20 a year are needed of a small driving gear for the roll axis of a robot's forearm. Distances are from the motor shaft's shoulder.
- Shaft: 11 diameter, 4 mm key, 15.5 long, M4 thread in its end for a 16 mm washer.
- Driven wheel: 67 teeth, module 1, 20°, hardened, 46 mm away, teeth from 8 to 16.
- The motor is fitted with the gear already on it, through a 29 mm hole in a housing wall that then surrounds the gear up to 7.
- Peak torque 1.4 Nm, reversing, at up to 5,400 rpm, in grease.
- Flanks can't be ground.

The gear has to pass a 29 mm hole on its motor. With module 1 and 46 mm between axes it gets 2 × 46 − 67 = 25 teeth and measures 27 over the tips, so 1 mm is free all round.

Only the outer 8 mm meets the wheel. The gear is still 16 long, because it must bridge the wall and sit on the whole shaft, and 0.5 mm past the shaft's end the washer clamps it. The teeth run full length; a plain hub would save nothing in hobbing.

The load is light, 1.4 / 0.0125 = 112 N, but this gear turns 2.7 times as often as its wheel and reverses all day. I case-harden 16MnCr5 for wear, and thin each tooth by 0.07 mm to allow for the distortion that stays in. At the keyway's corners 3.7 mm remains below the tooth roots.

The part in CadQuery (millimetres):

```python
"""Wrist pinion."""

import math
import cadquery as cq

LEAD_IN = 0.5


class Gear:
    def __init__(self, module, teeth, z0, z1):
        self.module = module
        self.teeth = teeth
        self.z0 = z0
        self.z1 = z1

    @property
    def r(self):
        return self.module * self.teeth / 2

    @property
    def tip(self):
        return self.module * (self.teeth + 2)

    @property
    def backlash(self):
        return 0.05 + 0.02 * self.module  # room for the hardening, as the flanks are not ground


WRIST_PINION = Gear(1, 25, 0, 16)


def toothed(gear):
    """The section of a 20 degree involute wheel at z0, with a tooth on +x."""
    angle = math.radians(20)
    base, root, tip = gear.r * math.cos(angle), gear.r - 1.25 * gear.module, gear.tip / 2
    middle = (base + tip) / 2

    def point(r, tooth, side):
        a = math.acos(min(base / r, 1))
        half = (math.pi * gear.module / 2 - gear.backlash) / (2 * gear.r) + math.tan(angle) - angle - math.tan(a) + a
        turn = math.tau * tooth / gear.teeth + side * half
        return r * math.cos(turn), r * math.sin(turn)

    section = cq.Workplane("XY", origin=(0, 0, gear.z0)).moveTo(*point(root, 0, -1))
    for k in range(gear.teeth):
        if k:
            section = section.lineTo(*point(root, k, -1))
        section = (
            section.lineTo(*point(base, k, -1))
            .threePointArc(point(middle, k, -1), point(tip, k, -1))
            .lineTo(*point(tip, k, 1))
            .threePointArc(point(middle, k, 1), point(base, k, 1))
            .lineTo(*point(root, k, 1))
        )
    return section.close()


def key_top(shaft, key):
    """From the axis to the floor of a DIN 6885 keyway in the hub."""
    return shaft / 2 + {3: 1.4, 4: 1.8, 5: 2.3, 6: 2.8, 8: 3.3}[key]


gear = WRIST_PINION
bore = 11
key = 4
width = gear.z1 - gear.z0

blank = (
    cq.Workplane("XY", origin=(0, 0, gear.z0))
    .circle(gear.tip / 2)
    .circle(bore / 2)
    .extrude(width)
    .edges("%CIRCLE")
    .chamfer(LEAD_IN)
)
keyway = cq.Workplane("XY", origin=(0, 0, gear.z0)).box(
    key_top(bore, key), key, width, centered=(False, True, False)
)

result = blank.intersect(toothed(gear).extrude(width)).cut(keyway)
```
